Where two motor cables, 9 and 6 mm thick, enter the cast neck of a robot's turret, a split rubber grommet sits in a 25 mm port. The grommet's 2 mm collar needs a flat, clean-edged seat, and the iron round the port is a raw painted casting. Taking the port's centre as datum, with x to the rear and z up, M4 threads 8 mm deep lie at (−29, 26), (18, −52) and (18, 28). A round housing rises from the face 28.7 mm behind the port, and a fillet begins 70 mm below it. The part carries no load beyond a tug on the cables. It is splashed and dusty there; 400 are needed a year.

All that is asked is a flat face with a clean 25 mm hole, held at three given points. Milling the casting would need one more seat on the turret, so a loose plate takes over that job. It is cut by laser from 2 mm DC01 and powder coated.

The outline is a five-sided piece drawn round the three screws and the port, with 4 mm corners. Every screw's centre lies at least 8 mm inside the edge, and at least 11 mm of steel is left round the port. The rear edge is straight and stands 26 mm from the port, so it stays 2.7 mm clear of the round housing. The lower edge is 62 mm below the port and stops short of the fillet. The screw holes are 4.5 mm.

The part in CadQuery (millimetres):

```python
"""Neck plate. Here x is to the rear, y is up and z points out of the neck's face; the port's centre lies at (-134, 356)."""

import cadquery as cq

CLEAR = {3: 3.4, 4: 4.5, 5: 5.5, 6: 6.6, 8: 9, 10: 11}
SHEET = 2
NECK_PLATE = ((-176, 378), (-123, 294), (-108, 294), (-108, 392), (-168, 392))
NECK_PLATE_SCREWS, NECK_HOLE = ((-163, 382), (-116, 304), (-116, 384)), (-134, 356)
BUSH_D = 25


result = (
    cq.Workplane("XY")
    .polyline(NECK_PLATE)
    .close()
    .extrude(SHEET)
    .edges("|Z")
    .fillet(4)
    .faces(">Z")
    .workplane(origin=(0, 0, 0))
    .pushPoints(NECK_PLATE_SCREWS)
    .hole(CLEAR[4])
    .pushPoints([NECK_HOLE])
    .hole(BUSH_D)
)
```
